Needed: the shaft that carries the upper rotor of a 27 g flying toy, 300,000 a year. Datum: z runs up its axis.

- Nylon bearings: bore 1.9 mm from z 21.0 to 23.6; collars from z 44.8 to 70.7, bore 2.0 and widening; cap from z 90.0, bore 2.25, flaring to 2.85 between z 92.0 and 92.3. At rest the shaft hangs in that flare.
- Gear, pushed on from below: bore 1.77 mm with a flat 0.55 from the axis, hub top at z 20.2. Two barbs, 1.2 mm apart, must catch at z 14.5 to 15.7.
- Rotor: a 1.4 mm bar crosses the axis at z 99.8, free over 3.3 mm. It rocks 15° each way until its stops meet flat faces 1.8 mm either side of the axis. The buyer snaps it on from above by hand.
- Torque up to 4.4 mN m, lift 0.20 N, 5,200 rpm.
- Light; survives 1 m falls.

Acetal slides well on nylon and springs enough for a snap, so shaft and rotor fork can be a single moulding with no pressed joint.

The rod is 1.8 mm thick. Above the last collar it swells to 2.1 mm, which leaves 0.15 mm play in the cap, and then flares through a small fillet into a 2.6 mm thrust collar that hangs in the cap's seat.

The head is a block 3.2 mm along the bar and 3.6 across. That fills the bar's free length less 0.1 mm and puts the flat faces where the stops expect them. Its cross hole is 1.5 mm, under a 0.9 mm mouth with a flared entry. A 0.8 mm slit below the hole lets the two sides open as the bar goes in.

At the foot, a flat drives the gear and ends at z 20.2 in a shoulder. Two notches leave a 1.1 mm core for the barbs, and a 0.3 mm chamfer leads the shaft into gear and bearings.

The model, in CadQuery:

```python
"""Long shaft."""

import cadquery as cq

LEFT, RIGHT = -1, 1
LEAD_IN = 0.3
PLAY, CLOSE_PLAY = 0.2, 0.1  # across a moulded fit, and across one that must locate or run true
HUB_AT, CAP_AT = {LEFT: 99.8, RIGHT: 70.4}, {LEFT: 92.3, RIGHT: 65}  # the hubs stand far enough apart for the rotors to clear each other at any rock
SHAFT_D, JOURNAL_D, THRUST_D, NECK_FILLET = 1.8, 2.1, 2.6, 0.3  # a shaft swells from its last collar to its journal, and flares into a thrust collar sunk in the cap
NECK_D = {LEFT: 2.6, RIGHT: 1.7}
CAP_BORE = 2.25
CAP_T = 2.3
RUNGS = {LEFT: [(46.6, 2.4), (60, 2.3), (70.1, 1.2)], RIGHT: [(51.2, 1.3), (58.7, 2.2)]}  # place, thickness
COLLARS = {LEFT: [(46.7, 3.8), (60, 4), RUNGS[LEFT][2]], RIGHT: RUNGS[RIGHT]}
FORK_T = {LEFT: 3.2, RIGHT: 2.8}  # the right rotor's bar is too short for the long shaft's head, so the rotors can't be swapped
FORK_TOP, FORK_ROOT = {LEFT: 2, RIGHT: 3.5}, {LEFT: -6.9, RIGHT: -3.5}  # from the bar
FORK_W, FORK_CORNER, FORK_EDGE = 3.6, 0.7, 0.4
FORK_MOUTH, FORK_LIP, FORK_FLARE, FORK_SLIT, FORK_SLIT_END = 0.9, 1.1, 1.4, 0.8, -2.3
GEAR_AT = 18.5
GEAR_HUB = (-4, 1.7)
BARB_RAMP = 0.9
BARB_LAND = 0.3
SHAFT_END, SHAFT_FLAT, SHAFT_NECK = 13.3, 0.55, 1.1
BAR_D = 1.4


def collar_span(hand):
    """From the foot of the lowest collar to the top of the highest."""
    (low, low_long), (high, high_long) = COLLARS[hand][0], COLLARS[hand][-1]
    return low - low_long / 2, high + high_long / 2


def shaft_head(hand):
    """A block with rounded corners, slotted to snap on the rotor's bar, which is the x axis."""
    top, root = FORK_TOP[hand], FORK_ROOT[hand]
    head = (
        cq.Workplane("XY", origin=(0, 0, root))
        .rect(FORK_T[hand], FORK_W)
        .extrude(top - root)
        .edges("|Z")
        .fillet(FORK_CORNER)
        .faces("<Z or >Z")
        .edges()
        .fillet(FORK_EDGE)
    )
    mouth = [(FORK_MOUTH / 2, 0), (FORK_MOUTH / 2, FORK_LIP), (FORK_FLARE / 2, top)]
    slot = (
        cq.Workplane("YZ")
        .circle((BAR_D + CLOSE_PLAY) / 2)
        .extrude(FORK_W, both=True)
        .moveTo(0, FORK_SLIT_END / 2)
        .slot2D(-FORK_SLIT_END, FORK_SLIT, 90)
        .extrude(FORK_W, both=True)
        .polyline(mouth + [(-y, z) for y, z in mouth[::-1]])
        .close()
        .extrude(FORK_W, both=True)
    )
    return head.cut(slot)


hand = LEFT

top, root, neck = CAP_AT[hand], HUB_AT[hand] + FORK_ROOT[hand], NECK_D[hand] / 2
flare = top - LEAD_IN - (CAP_BORE - JOURNAL_D) / 2
part = (
    cq.Workplane("XZ")
    .polyline([(0, SHAFT_END), (SHAFT_D / 2, SHAFT_END), (SHAFT_D / 2, collar_span(hand)[1]), (JOURNAL_D / 2, top - CAP_T), (JOURNAL_D / 2, flare),
               (THRUST_D / 2, flare + (THRUST_D - JOURNAL_D) / 2), (THRUST_D / 2, top), (neck, top + PLAY), (neck, root + FORK_EDGE), (0, root + FORK_EDGE)])
    .close()
    .revolve(360, (0, 0), (0, 1))
    .edges(cq.selectors.NearestToPointSelector((0, 0, flare)))
    .fillet(NECK_FILLET)
    .union(shaft_head(hand).translate((0, 0, HUB_AT[hand])))
)

# the gear's seat
flat = (
    cq.Workplane("XY")
    .box(SHAFT_D - SHAFT_FLAT, 2 * SHAFT_D, GEAR_AT + GEAR_HUB[1], centered=(False, True, False))
    .translate((SHAFT_FLAT, 0, 0))
)
part = part.cut(flat).faces("<Z").edges().chamfer(LEAD_IN)
notch = GEAR_AT + GEAR_HUB[0]
notches = (
    cq.Workplane("XY", origin=(0, 0, notch - CLOSE_PLAY))
    .rarray(1, SHAFT_D + SHAFT_NECK / 2, 1, 2)
    .rect(2 * SHAFT_D, SHAFT_D - SHAFT_NECK / 2)
    .extrude(CLOSE_PLAY + BARB_LAND + BARB_RAMP + PLAY)
)

result = part.cut(notches)
```
